The beam joins both legs of an indoor powered exoskeleton to its back unit; 100 a year. In mm from the middle of its bottom rear edge: each leg slides 56 on two 15.94 rods, 23 forward, 38 and 94 up (right) or 66 and 122 (left), reaching 63 past the middle, where M8 screws behind lock it and M5 in front stop it; spine rails stand 139 up on M5 screws 8 and 48 forward, 50 out, with 4 mm dowels 37 forward, 51 out; the back plate lies 55 forward on M4 at 13, 52 and 108 up, 57.5 out; the rear panel takes M3 at 8, 67 and 123 up, 58 out, 107 up, 28 out, and 8 up centrally; a chin takes M4 14 forward, 30 out. Two 6.4 mm cables run down the front, and a hip's 83 N m puts 1,480 N on each rod.

Four rods have to slide past one another in one block, so each 16 mm bore runs the full 130 mm width. At a pitch of 28 mm, 12 mm of metal stays between neighbouring bores. With a leg set widest, its rods still reach 72 mm in, as far as the middle post.

The beam is milled from 6061-T6 plate in five set-ups and hard anodised, because the rods slide directly in it. Windows on both sides of the middle take out weight. They leave an 18 mm post, which holds the lock and stop screws, and side walls at least 15 mm thick for the rods. A 10 mm deep rib crosses the windows behind, where two of the rear panel's screws need metal.

The front is cut back 20 mm for the leg cables. This floor still covers the rods by 4 mm. The cut steps round the back plate's M4 threads, which keep their full depth of metal.

The part in build123d (millimetres):

```python
"""Pelvis beam, drawn where it sits in the exoskeleton: x forward, y to the left, z up from the floor. The middle of its bottom rear edge is at (-188, 0, 905)."""

from math import atan2, copysign, cos, degrees, tan
from build123d import *

RIGHT, LEFT = -1, 1
SPINE_REAR = -188
SPINE_FRONT = -133
WAIST, CHEST, RAIL_T = 65, 80, 8  # half widths of the spine
BEAM_Z = (905, 1044)
ROD_X = -165
ROD_Z = {RIGHT: (943, 999), LEFT: (971, 1027)}
ROD_D = 16
CABLE_WAY = ROD_X + 12
BEAM_RIB = SPINE_REAR + 10
CHIN_SCREWS = [(-174, -30), (-174, 30)]
RAIL_MID = CHEST - RAIL_T / 2
FRONT_SCREWS = [(57.5, 918), (57.5, 957), (57.5, 1013), *((RAIL_MID, z) for z in (1121, 1200, 1295, 1392)), (30, 1430)]
LOWER_SCREWS, MIDDLE_SCREW = [(28, 1012), (58, 913), (58, 972), (58, 1028), (RAIL_MID, 1099)], (0, 913)
RAIL_FOOT, FOOT_SCREWS, FOOT_DOWEL = (44.5, BEAM_Z[1] + 6), [(-180, 50), (-140, 50)], (-151, 51)  # each rail is bolted and dowelled to the beam
PITCH = {2.5: 0.45, 3: 0.5, 4: 0.7, 5: 0.8, 6: 1, 8: 1.25}
X, Y, Z = Vector(1, 0, 0), Vector(0, 1, 0), Vector(0, 0, 1)
CUT = Mode.SUBTRACT


def corner(before, at, after):
    """A rounded corner: where its arc starts, its middle, its end, and the turn in degrees (+ to the left)."""
    p, r = Vector(at[:2]), at[2] if len(at) > 2 else 0
    a, b = (p - Vector(before[:2])).normalized(), (Vector(after[:2]) - p).normalized()
    turn = atan2(a.cross(b).Z, a.dot(b))
    reach = r * tan(abs(turn) / 2)
    return p - a * reach, p + (b - a).normalized() * (r / cos(turn / 2) - r) if r else p, p + b * reach, degrees(turn)


def face_of(arcs):
    edges = []
    for (start, middle, end), following in zip(arcs, arcs[1:] + arcs[:1]):
        if (end - start).length > 1e-6:
            edges.append(Edge.make_three_point_arc(start, middle, end))
        if (following[0] - end).length > 1e-6:
            edges.append(Edge.make_line(end, following[0]))
    return Face(Wire(edges))


def outline(*corners):
    """A sketch through corners (x, y) or (x, y, radius)."""
    return face_of([corner(corners[k - 1], c, corners[(k + 1) % len(corners)])[:3] for k, c in enumerate(corners)])


def rect(x0, x1, y0, y1, r=0):
    return outline((x0, y0, r), (x1, y0, r), (x1, y1, r), (x0, y1, r))


def both(points):
    """Points (y, z, ...) of one side, and their mirror images."""
    return [*points, *((-p[0], *p[1:]) for p in reversed(points))]


def pad(sketch, z0, z1, plane=Plane.XY, mode=Mode.ADD):
    sketches = sketch if isinstance(sketch, list) else [sketch]
    return extrude(Sketch([plane.offset(z0).location * s for s in sketches]), abs(z1 - z0), dir=plane.z_dir * copysign(1, z1 - z0), mode=mode)


def pocket(sketch, z0, z1, plane=Plane.XY):
    return pad(sketch, z0, z1, plane, CUT)


def spot(point, out):
    """A place on a face, with its z pointing out of the metal."""
    return Plane(origin=point, z_dir=out).location


def spots(points, level, out):
    """Places on the face at that level, from the points' two other coordinates."""
    axis = [abs(v) for v in out].index(1)
    return [spot((*p[:axis], level, *p[axis:2]), out) for p in points]


def bore(places, *steps):
    """Holes with the section (diameter, depth), ..., from the mouth inward."""
    section = outline((0, 0), *((d / 2, -deep) for d, deep in steps), (0, -steps[-1][1]))
    with Locations(*places):
        add(Solid.revolve(Plane.XZ.location * section, 360, Axis.Z), mode=CUT)


def hole(places, d, depth, lead_in=0):
    bore(places, *([(d + 2 * lead_in, 0)] if lead_in else []), (d, lead_in), (d, depth))


def tapped(places, m, depth):
    """Blind threads, with the tap drill three pitches deeper."""
    bore(places, (m, 0), (m, depth), (m - PITCH[m], depth), (m - PITCH[m], depth + 3 * PITCH[m]))


with BuildPart() as beam:
    pad(rect(-WAIST, WAIST, *BEAM_Z), SPINE_REAR, SPINE_FRONT, Plane.YZ)
    bay = [(50, BEAM_Z[0] - 10), *((y, z, r) for a, b in zip(FRONT_SCREWS, FRONT_SCREWS[1:3]) for y, z, r in ((50, a[1] + 6, 3), (61.5, a[1] + 6, 8.2), (61.5, b[1] - 6, 8.2), (50, b[1] - 6, 3)))]
    bay[-1:] = [(RAIL_FOOT[0], bay[-1][1], 3), (RAIL_FOOT[0], BEAM_Z[1] + 10)]
    rib = LOWER_SCREWS[0][1]
    pocket(outline(*both(bay)), CABLE_WAY, SPINE_FRONT, Plane.YZ)  # way for the leg cables
    pocket([rect(s * 9, s * w, a, b, 9) for s in (-1, 1) for w, a, b in ((50, BEAM_Z[0] + 6, rib - 5), (RAIL_FOOT[0], rib + 4, BEAM_Z[1] - 5))], SPINE_REAR, SPINE_FRONT, Plane.YZ)
    pocket([rect(s * 9, s * RAIL_FOOT[0], rib - 30, rib + 22, 9) for s in (-1, 1)], BEAM_RIB, SPINE_FRONT, Plane.YZ)
    for side in (RIGHT, LEFT):
        hole([spot((ROD_X, side * WAIST, z), Y * side) for z in ROD_Z[side]], ROD_D, 2 * WAIST)
        hole([spot((SPINE_REAR, 0, z), -X) for z in ROD_Z[side]], 8, 18)
        hole([spot((CABLE_WAY, 0, z), X) for z in ROD_Z[side]], 5, 6)
        tapped([spot((x, side * y, BEAM_Z[1]), Z) for x, y in FOOT_SCREWS], 5, 11)
        hole([spot((FOOT_DOWEL[0], side * FOOT_DOWEL[1], BEAM_Z[1]), Z)], 4, 7.5, 0.3)
    tapped(spots(both(FRONT_SCREWS[:3]), SPINE_FRONT, X), 4, 10)
    tapped(spots([*both(LOWER_SCREWS[:-1]), MIDDLE_SCREW], SPINE_REAR, -X), 3, 7)
    hole(spots(CHIN_SCREWS, BEAM_Z[0], -Z), 4, 6)

result = beam.part
```
